Top of the rotor in a small drone motor: it ties the magnet ring to the shaft and carries the propeller. Heights in mm from the motor's mounting face.
- Shaft: a 2.017 mm seat from z = 9.3 to 12.2, above a collar 2.8 mm across. Its knurled end, above the seat, drives and holds the propeller.
- Magnet ring: bore 16.9, outside 18.5, top edge at z = 9.
- Twelve magnets inside the ring, each 25° of arc, tops at z = 8.2, to be evenly spaced.
- Still windings below, 14 mm across, up to z = 9.
- Propeller seat at z = 12.2, with two plain 2 mm holes 5 mm apart.
- The windings need cooling air.
- 36,000 rpm, 21 mN m, crashes on the propeller.
- 8,000 a year.

At 36,000 rpm the ring must run true to the shaft, so bore and ring spigot are turned in one chucking. Aluminium 7075-T6 keeps it light and takes a press fit on the shaft.

The spigot is 16.88 mm across, 0.02 mm under the ring's bore, and centres it; a shoulder at z = 9 sets its height. The spigot reaches 0.8 mm down past the magnets' tops, and twelve slots milled in it make a comb that spaces them without a jig.

The underside lies at z = 9.3, clear of the windings by 0.3 mm. Four narrow spokes, 0.9 mm wide, cross in pairs beside the hub and leave eight windows for air. They deepen from the rim toward the hub, where a blow on the propeller bends them most. The hub is 8.2 mm across and has the two propeller holes. It is anodised after tumbling, with the bore plugged: a film 0.01 mm thick grows outward by about half of that, which would close the bore by 0.01 mm and raise the press from 0.017 to 0.027 mm. The spigot is turned 0.01 mm smaller, to measure 16.88 mm with its film.

The model, in CadQuery:

```python
"""Bell."""

import math
import cadquery as cq

M2 = 2
TUBE_TOP = 9
STATOR_H = 4
STATOR_Z = 4.2
RING_D = 18.5
RING_BORE = 16.9
RING_TOP = 9
MAGNETS = 12
MAGNET_ARC = 25
SPIGOT_PLAY = 0.02
COMB_H = 0.8  # teeth on the bell's spigot space the magnets
COLLAR_T = 0.3
BELL_RECESS, BELL_RIM_Z, BELL_HUB_D, PROP_SEAT = 16, 10.1, 8.2, 12.2
SPOKE_W, SPOKE_OFFSET, BELL_WINDOW_D, BELL_WINDOW_R = 0.9, 2.9, 15.8, 0.8
SHAFT_D = 2
BREAK = 0.15
BELL_UNDER, MAGNET_TOP = TUBE_TOP + COLLAR_T, STATOR_Z + STATOR_H
SPIGOT_R, SPIGOT_Z = (RING_BORE - SPIGOT_PLAY) / 2, MAGNET_TOP - COMB_H
COMB_SLOT = RING_BORE * math.sin(math.radians(MAGNET_ARC / 2)) + SPIGOT_PLAY
BELL_OUTSIDE = [(SPIGOT_R - BREAK, SPIGOT_Z), (SPIGOT_R, SPIGOT_Z + BREAK), (SPIGOT_R, RING_TOP), (RING_D / 2, RING_TOP), (RING_D / 2, BELL_RIM_Z - 0.4),
                (RING_D / 2 - 0.4, BELL_RIM_Z), (BELL_WINDOW_D / 2, BELL_RIM_Z), (BELL_HUB_D / 2, PROP_SEAT - 0.3), (BELL_HUB_D / 2, PROP_SEAT)]
T_MOUNT = 5
T_HOLES = [(T_MOUNT / 2, 0), (-T_MOUNT / 2, 0)]


def revolved(profile):
    """A solid turned about z from (radius, z) points."""
    return cq.Workplane("XZ").polyline(profile).close().revolve(360, (0, 0), (0, 1))


def bell_windows():
    """Eight windows between four spokes that cross in pairs."""
    spokes = (
        cq.Workplane("XY")
        .rarray(2 * SPOKE_OFFSET, 1, 2, 1)
        .rect(SPOKE_W, RING_D)
        .extrude(PROP_SEAT)
    )
    return (
        cq.Workplane("XY")
        .circle(BELL_WINDOW_D / 2)
        .circle(BELL_HUB_D / 2 + 0.1)
        .extrude(PROP_SEAT)
        .cut(spokes)
        .cut(spokes.rotate((0, 0, 0), (0, 0, 1), 90))
        .edges("|Z")
        .fillet(BELL_WINDOW_R)
    )


bore = SHAFT_D / 2
screw_holes = cq.Workplane("XY").pushPoints(T_HOLES).circle(M2 / 2).extrude(PROP_SEAT)
comb_slots = (
    cq.Workplane("XY")
    .polarArray(SPIGOT_R, 0, 360, MAGNETS)
    .rect(2, COMB_SLOT)
    .extrude(MAGNET_TOP)
)
bell = (
    revolved([(bore, BELL_UNDER + BREAK), (bore + BREAK, BELL_UNDER), (BELL_RECESS / 2, BELL_UNDER), (BELL_RECESS / 2, SPIGOT_Z), *BELL_OUTSIDE, (bore, PROP_SEAT)])
    .cut(bell_windows())
    .cut(screw_holes)
    .cut(comb_slots)
)

result = bell
```
